At each end of a magnet rotor we need a place from which metal can be drilled away to balance it. The rotor weighs about 0.7 kg, turns at 6000 rpm and should reach grade G2.5. The part sits on a 15.97 mm shaft seat, hard against the end of the rotor's 99 mm core, with 4 mm of shaft length to itself; at the front end of the core, a 24 mm shaft collar bears on its other face. It must pass through a 31.2 mm stator bore during assembly and must not draw flux from the magnets, which end right beside it at up to 14.75 mm radius. Two go into each motor, 8,000 a year.

G2.5 at 6000 rpm allows the mass centre to lie 2.5 / 628 = 0.004 mm off the axis, or 2.8 g mm for this rotor. The ring must offer corrections of that order in a small space.

Steel would short the magnets' ends. Aluminium would not, but a hole in it removes only a third as much mass as in brass. The shaft collar covers the front ring's free face out to 12 mm radius, so both rings are drilled from the rim toward the axis, in the middle of their thickness. In brass, one such hole 2.5 mm wide and 4 mm deep takes out 0.17 g at a mean radius of 12.5 mm, or 2.1 g mm, so a few holes are enough. Each leaves 0.75 mm of brass on either side.

I fill the room: 4 mm thick and 29 mm across, which keeps 1.1 mm clear of the stator bore on each side. The 16 mm bore leaves a thin film for retaining compound. C360 cuts freely, so the ring is turned and bored from bar, parted off and faced on its second side. All its edges have a 0.3 mm chamfer, and both faces are alike, so it cannot be fitted the wrong way round.

The part in OpenSCAD (millimetres):

```openscad
// Balance ring.

$fn = 96;

ROTOR_BORE = 16;
RING_D = 29;
RING_T = 4;
CHAMFER = 0.3;

rotate_extrude()
    translate([ROTOR_BORE / 2, 0])
        chamfered_rectangle((RING_D - ROTOR_BORE) / 2, RING_T, CHAMFER);


module chamfered_rectangle(width, height, c) {
    polygon([
        [c, 0], [width - c, 0], [width, c], [width, height - c],
        [width - c, height], [c, height], [0, height - c], [0, c]
    ]);
}
```
